This gear takes power from a toy's wheel axle to the two cranks that move its arms, turning at axle speed, 140 rpm. Measured along the shaft from the gearbox's middle, the axle's gear spans 1.8 to 5.6 mm: 40 teeth, module 0.5, 20 degrees, profile shift -0.35, on a centre 20 mm away. The part must turn with a brass hexagon bar, 3 mm across flats and 23 mm long, centred on the middle. A crank's hub slides on from each end and must stop 7 mm from the middle. The housing leaves a radius of 11.2 mm round the shaft. With both arms held, the torque reaches 80 mN m. The robot is made 200,000 times a year.

Equal speeds on a 20 mm centre at module 0.5 mean 40 teeth here too. Their shift is +0.35, which cancels the mating gear's and keeps the centre at 20 mm. The tips then reach 10.7 mm radius, about 0.5 mm inside the housing.

Acetal, injection moulded, runs quietly with little grease. The teeth cover the mating gear's full 3.8 mm. At 80 mN m they carry 8 N, and with a form factor of 0.35 that is 8/(3.8 x 0.5 x 0.35) = 12 MPa.

The hub is 6.4 mm across and runs from -7 to +7 mm, so it sets the distance between the cranks without separate spacers. Its hexagon hole is tightest, 3.02 mm, at the gear's outer face and opens both ways by 0.55 degrees a side, so the cores draw out and the gear is held where its load acts. At least 1.2 mm of wall stays round the corners. A 2 mm deep dish leaves a 1.8 mm web, near the hub's wall.

The part in CadQuery (millimetres):

```python
"""Crank gear."""

from math import acos, cos, degrees, pi, radians, sin, tan
import cadquery as cq

DRAFT = 0.7
CORE_DRAFT = 0.55
MODULE, PRESSURE, SHIFT, BACKLASH = 0.5, 20, 0.35, 0.06
WHEEL_TEETH = 40
AXLE_GEAR_X = (1.8, 5.6)
CRANKSHAFT_AF = 3
CRANK_HUB_X = 7


def slope(angle):
    return tan(radians(angle))


def polar(radius, angle):
    return (radius * cos(radians(angle)), radius * sin(radians(angle)))


def turned(profile):
    """A body of revolution about Z. Profile corners are (radius, height)."""
    return cq.Workplane("XZ").polyline(profile).close().revolve(360, (0, 0, 0), (0, 1, 0))


def teeth(count, shift, start, end):
    """An involute spur gear with a tooth on +x."""
    pitch = MODULE * count / 2
    base, root, tip = pitch * cos(radians(PRESSURE)), pitch + MODULE * (shift - 1.25), pitch + MODULE * (shift + 1)
    involute = lambda r: tan(acos(min(base / r, 1))) - acos(min(base / r, 1))
    half = lambda r: degrees((MODULE * (pi / 2 + 2 * shift * slope(PRESSURE)) - BACKLASH) / (2 * pitch) + involute(pitch) - involute(r))
    middle = (root + tip) / 2
    outline = cq.Workplane("XY", origin=(0, 0, start)).moveTo(*polar(root, -half(root)))
    for k in range(count):
        at = 360 * k / count
        if k:
            outline = outline.lineTo(*polar(root, at - half(root)))
        outline = (
            outline.threePointArc(polar(middle, at - half(middle)), polar(tip, at - half(tip)))
            .lineTo(*polar(tip, at + half(tip)))
            .threePointArc(polar(middle, at + half(middle)), polar(root, at + half(root)))
        )
    return outline.close().extrude(end - start)


def hex_socket(flats, start, end, draft):
    """A hexagonal hole from start to end along Z, widening by the draft."""
    wide = flats + 2 * abs(end - start) * slope(draft)
    return (
        cq.Workplane("XY", origin=(0, 0, start))
        .polygon(6, flats / cos(pi / 6))
        .workplane(offset=end - start)
        .polygon(6, wide / cos(pi / 6))
        .loft(ruled=True)
    )


def dish(inner, outer, face, floor):
    return turned([(inner, face), (inner + 0.1, floor), (outer - 0.1, floor), (outer, face)])


def make_crank_gear():  # its hub spaces the two cranks
    start, end = AXLE_GEAR_X
    radius = 6.4 / 2
    hub = turned([
        (0, -CRANK_HUB_X),
        (radius - (start + CRANK_HUB_X) * slope(DRAFT), -CRANK_HUB_X),
        (radius, start),
        (radius, CRANK_HUB_X),
        (0, CRANK_HUB_X),
    ])
    gear = teeth(WHEEL_TEETH, SHIFT, start, end).union(hub)
    for way in (1, -1):
        gear = gear.cut(hex_socket(CRANKSHAFT_AF + 0.02, end, way * CRANK_HUB_X, CORE_DRAFT))
    return gear.cut(dish(3.3, 8, end, end - 2))


result = make_crank_gear()
```
